The shaft of a 25,000 rpm milling spindle holds HSK 40 tools in a 1:10 taper, 30 mm across at 4 mm behind the nose face, with 0.002 mm run-out once finished in its own bearings, and takes 500 N sideways at the nose in coolant mist. Behind that face it carries a 45 mm bearing pair (20 to 54 mm), a rotor stack of 34 mm H5 bore (67 to 167), a 30 mm bearing pair (191 to 209), an 8 mm encoder wheel, and nuts M44x1 and M30x1. Inside go a 28 mm drive ring (20.5 to 38) with 3 mm cross pins at 35 and a long key that a dot on the nose face marks, 22.4 mm jaws on an M16x1 bush seated at 52, 23 mm disc springs (76 to 218), then a 23.575 mm cap sliding 8.5 mm forward; tool release pulls the rear nut back with 3.4 kN, and 300 are needed yearly.

Run-out and assembly order shape this shaft more than strength does. The side load puts 500 x 37 / 163 = 113 N on the rear bearings, or 14 Nm where the spring bore begins: under 5 MPa in a 34 mm tube bored 23.3 mm.

Diameters fall both ways from a 51 mm shoulder, so the front bearings slide on from the nose and the rotor from the back. The rotor seat is 34.05 mm, for a shrink fit. The 45 mm journal starts 5 mm ahead of the bearings, so the front nut can centre on ground steel.

The weakest wall is 2.4 mm, at the rear thread relief. Release loads it to 3,400 N / 196 mm² = 17 MPa.

The shaft is turned and drilled from 31CrMoV9, nitrided 0.4 mm deep and ground. Nitriding hardens taper and journals without a quench that would warp thin walls. All three threads are masked with stop-off paint first, as the case would harden their 0.5 mm thick teeth right through. So they stay tough, with reliefs beside the journals.

The model, in FreeCAD:

```python
"""Shaft."""

import FreeCAD as App
import Part
from FreeCAD import Vector
from math import radians, tan

FRONT_BORE = 45
FRONT_W = 12
FRONT_Z = 20
SPACER_H = 10
FRONT_END_Z = FRONT_Z + 2 * FRONT_W + SPACER_H
INNER_LAND = 51
NUT_THREAD = 44
NUT_PILOT = 5
CORE_Z = 82
CORE_H = 70
ROTOR_BORE = 34
END_RING_H = 8
BALANCE_H = 7
ROTOR_SHRINK = 0.05
REAR_BORE = 30
REAR_W = 9
REAR_Z = 191
REAR_END_Z = REAR_Z + 2 * REAR_W
WHEEL_H = 8
REAR_NUT_Z = REAR_END_Z + WHEEL_H
REAR_NUT_H = 14
REAR_PILOT = 3
SHAFT_L = REAR_NUT_Z + REAR_NUT_H
GAUGE_D, GAUGE_Z, TAPER, SOCKET_Z, FACE_D = 29.998, 4, 0.1, 20.5, 42
MOUTH_D, SOCKET_D = GAUGE_D + TAPER * GAUGE_Z, GAUGE_D - TAPER * (SOCKET_Z - GAUGE_Z)
DRIVE_D = 28
DRIVE_H = 17.5
MARK_R = 18.5
MARK_D = 2
MARK_DEPTH = 0.2
DRIVE_PIN_Z = 35
DRIVE_PIN_R = 12.4
DRIVE_PIN_HOLE = 3.05
CHAMBER_D = 22.8
BUSH_SEAT_Z = 52
BUSH_THREAD = 16
BUSH_THREAD_L = 14
ROD_WAY_D = 10.5
DISC_Z = 76
DISC_WAY_D = 23.3
PLUNGER_D = 23.6
GUIDE_Z = 206
ROTOR_SEAT_Z = CORE_Z - END_RING_H - BALANCE_H
ROTOR_END_Z = CORE_Z + CORE_H + END_RING_H


def section(outside, inside):
    """Half section of a round piece from its outside and inside, each as (diameter, height), rising."""
    points = [Vector(d / 2, 0, z) for d, z in [*outside, *reversed(inside)]]
    return Part.Face(Part.makePolygon(points + points[:1]))


def turned(outside, inside):
    return section(outside, inside).revolve(Vector(0, 0, 0), Vector(0, 0, 1), 360)


def groove(d0, d1, z, width):
    return turned([(d1, z), (d1, z + width)], [(d0, z), (d0, z + width)])


def pockets(places, d, z0, z1):
    """Flat-bottomed holes between two heights."""
    return [Part.makeCylinder(d / 2, z1 - z0, Vector(x, y, z0)) for x, y in places]


def point(d):
    """Length of a 140 degree drill point."""
    return d / 2 * tan(radians(20))


def drilled(places, d, z0, z1):
    """Blind holes from z0, at full diameter to z1."""
    tips = [Part.makeCone(d / 2, 0, point(d), Vector(x, y, z1)) for x, y in places]
    return pockets(places, d, z0, z1) + tips


def tapped(places, d, pitch, z0, z1):
    """Blind threads from z0 to z1, drilled three pitches deeper."""
    return pockets(places, d, z0, z1) + drilled(places, round(d - pitch, 1), z0, z1 + 3 * pitch)


RELIEF_W, RELIEF_DEPTH, SHOULDER_H, ROTOR_SHOULDER_D, REAR_SHOULDER_D = 2, 0.8, 6, 39, 33.5
BUSH_TAP_Z = BUSH_SEAT_Z + BUSH_THREAD_L + 2
JOURNAL_Z = FRONT_Z - NUT_PILOT
SHAFT_OUT = [(FACE_D, 0), (NUT_THREAD, 1), (NUT_THREAD, JOURNAL_Z - 0.7), (FRONT_BORE, JOURNAL_Z), (FRONT_BORE, FRONT_END_Z),
             (INNER_LAND, FRONT_END_Z), (INNER_LAND, FRONT_END_Z + SHOULDER_H), (ROTOR_SHOULDER_D, FRONT_END_Z + 2 * SHOULDER_H),
             (ROTOR_SHOULDER_D, ROTOR_SEAT_Z), (ROTOR_BORE + ROTOR_SHRINK, ROTOR_SEAT_Z), (ROTOR_BORE + ROTOR_SHRINK, ROTOR_END_Z + BALANCE_H),
             (REAR_SHOULDER_D, ROTOR_END_Z + BALANCE_H + 1), (REAR_SHOULDER_D, REAR_Z), (REAR_BORE, REAR_Z), (REAR_BORE, SHAFT_L - 0.8), (REAR_BORE - 1.6, SHAFT_L)]
SHAFT_RELIEFS = [(NUT_THREAD, JOURNAL_Z - 0.7 - RELIEF_W), (REAR_BORE, REAR_NUT_Z + REAR_PILOT)]
SHAFT_IN = [(MOUTH_D + 0.6, 0), (MOUTH_D - 0.3 * TAPER, 0.3), (SOCKET_D, SOCKET_Z), (DRIVE_D, SOCKET_Z + 0.3), (DRIVE_D, SOCKET_Z + DRIVE_H),
            (CHAMBER_D, SOCKET_Z + DRIVE_H), (CHAMBER_D, BUSH_SEAT_Z), (ROD_WAY_D, BUSH_SEAT_Z), (ROD_WAY_D, DISC_Z), (DISC_WAY_D, DISC_Z),
            (DISC_WAY_D, GUIDE_Z - 1), (PLUNGER_D, GUIDE_Z), (PLUNGER_D, SHAFT_L - 1.2), (PLUNGER_D + 1.4, SHAFT_L)]


def drive_pin_holes(z):
    return [Part.makeCylinder(DRIVE_PIN_HOLE / 2, FRONT_BORE, Vector(side * DRIVE_PIN_R, 0, z), Vector(side, 0, 0))
            for side in (1, -1)]


part = turned(SHAFT_OUT, SHAFT_IN)
cuts = [groove(d - 2 * RELIEF_DEPTH, d + 1, z, RELIEF_W) for d, z in SHAFT_RELIEFS]
cuts += tapped([(0, 0)], BUSH_THREAD, 1, BUSH_SEAT_Z, BUSH_TAP_Z)
cuts += drive_pin_holes(DRIVE_PIN_Z)
cuts += drilled([(MARK_R, 0)], MARK_D, 0, MARK_DEPTH)
for tool in cuts:
    part = part.cut(tool)

result = part.removeSplitter()
Part.show(result)
```
